We need the running surface for the lip seal between a robot arm's fixed base and its turning shoulder. Heights are from the seat in the cast aluminium base, which is a bore of 155.05 mm, 8 mm deep.

- Inside stands a reducer flange, 147 mm across and 11 mm high.
- The seal, 155 × 170 × 6, sits in the shoulder from 10 to 16 mm and is lowered over your part from above.
- Above the seal the shoulder has a 160 mm bore, which ends at a step 19 mm up.

The shoulder turns at up to 300°/s, back and forth all day. Kitchen steam and washing water reach the outside. The part carries no load but the lip's. Quantity: 1,500 a year.

The lip needs a smooth, round surface that water does not pit. Stainless steel gives that where the cast base would not. At 300°/s the lip runs at π × 0.155 × 300/360 = 0.41 m/s, an easy speed.

A plain ring turned from tube is enough, provided that its outside is then plunge-ground to Ra 0.2 to 0.8 µm. Turning alone leaves a fine spiral, which would pump water past the lip whenever the shoulder turns one way. Its outside is 155 mm for both seat and lip, and 0.05 mm on the diameter is left for the bond. A bore of 149 mm clears the reducer's flange by 1 mm all round and leaves a 3 mm wall.

The ring is 17 mm long. It passes the seal's inner edge by 1 mm and stays 2 mm below the shoulder's step. That last millimetre is chamfered, so the lip opens over it instead of folding when the shoulder comes down. A 0.5 mm chamfer below leads the ring into its seat.

The model, in FreeCAD:

```python
"""J1 seal ring."""

import FreeCAD as App
import Part
from FreeCAD import Vector

LEAD_IN = 0.5
J1_SEAL = (155, 170, 6)
J1_SEAL_RING = (149, 17)


def profile(*corners):
    """(radius, z) points of a turned piece from (diameter, z) corners; a third number is the corner's chamfer."""
    points, out = [Vector(c[0] / 2, 0, c[1]) for c in corners], []
    for k, (corner, p) in enumerate(zip(corners, points)):
        if len(corner) > 2:
            for q in (points[k - 1], points[(k + 1) % len(points)]):
                out.append(p + (q - p).normalize() * corner[2])
        else:
            out.append(p)
    return out


def seal_ring_profile(seal, ring):
    """It is bonded in its seat on z = 0, outside the reducer's screws."""
    bore, length = ring
    return profile((bore, 0), (seal[0], 0, LEAD_IN), (seal[0], length, 1), (bore, length, 0.3))


outline = seal_ring_profile(J1_SEAL, J1_SEAL_RING)

face = Part.Face(Part.makePolygon(outline + [outline[0]]))
result = face.revolve(Vector(0, 0, 0), Vector(0, 0, 1), 360)
Part.show(result)
```
